- Job: join a gear motor to a paint metering pump, in line, inside a guard of 34 mm bore.
- Datum: the motor's mounting face. The motor shaft is 14 mm across, free from 5 to 35 mm, with a key 5 mm wide from 7 to 31.
- The pump shaft is the same size. It starts at 56 mm, with a key from 58 to 84; the pump's body starts at 92.
- Keys stand 2 mm above the shafts.
- Torque: 11 N m at the motor's rating, 30 N m if a pump jams. Speed 150 rpm.
- Paint or solvent may leak in, and vapour is present.
- The pump is pulled off along the shaft for service.

Two per robot, 1,200 a year.

The two shafts are alike and in line, so one plain sleeve with a through keyway joins them and slides off with no screw to undo. I turn it from PEEK rod, which stands the solvents and slides on steel without grease.

It is 86 mm long and fills the space from 5 to 91 mm, which leaves 1 mm to the pump. It grips 30 mm of the motor shaft and 35 mm of the pump's. The outside is 28 mm, 3 mm clear of the guard all round, with 4.7 mm of wall over the keyway.

The keyway is the weak place. At 11 N m a key presses with 11 / 0.008 = 1.4 kN on 2 × 24 mm, or 29 MPa, which even acetal bears. A jam's 30 N m makes 78 MPa and would crush acetal, which yields at about 65 MPa, or 25 N m: 5 N m short of a jam. I can't accept that here: the motor's key would turn in the crushed bore and heat it by friction, amid solvent vapour. Hence the PEEK, which yields at about 100 MPa, or 38 N m, and so holds a jam with 8 N m to spare.

The model, in OpenSCAD:

```openscad
// Pump coupling, of PEEK, as a jammed pump would crush a keyway in acetal.
// z = 0 is its motor end, 5 mm in front of the motor's mounting face; z runs toward the pump.

$fn = 96;
eps = 0.01;

KEY = [5, 2];  // DIN 6885, for the 14 mm shaft: width, height above the shaft
EDGE = 0.5;  // lead-in chamfer
SPIGOT_H = 4;
HOUSING_FRONT_WALL = 20;
GEARHEAD_SHAFT = 14;
COUPLING_GAP = 5;
GUARD_LENGTH = 76;

keyway_top = GEARHEAD_SHAFT / 2 + KEY[1] + 0.3;

PUMP_COUPLING_D = 28;
PUMP_COUPLING_LENGTH = HOUSING_FRONT_WALL + GUARD_LENGTH - COUPLING_GAP - SPIGOT_H - 1;

// A turned sleeve with a chamfer on each corner of its outside and bore.
module sleeve(outside, inside, length, edge = EDGE) {
    ro = outside / 2;
    ri = inside / 2;
    rotate_extrude()
        polygon([
            [ri + edge, 0],
            [ro - edge, 0],
            [ro, edge],
            [ro, length - edge],
            [ro - edge, length],
            [ri + edge, length],
            [ri, length - edge],
            [ri, edge]
        ]);
}

module keyway(length) {
    translate([0, -KEY[0] / 2, -eps])
        cube([keyway_top, KEY[0], length + 2 * eps]);
}

difference() {
    sleeve(PUMP_COUPLING_D, GEARHEAD_SHAFT, PUMP_COUPLING_LENGTH);
    keyway(PUMP_COUPLING_LENGTH);
}
```
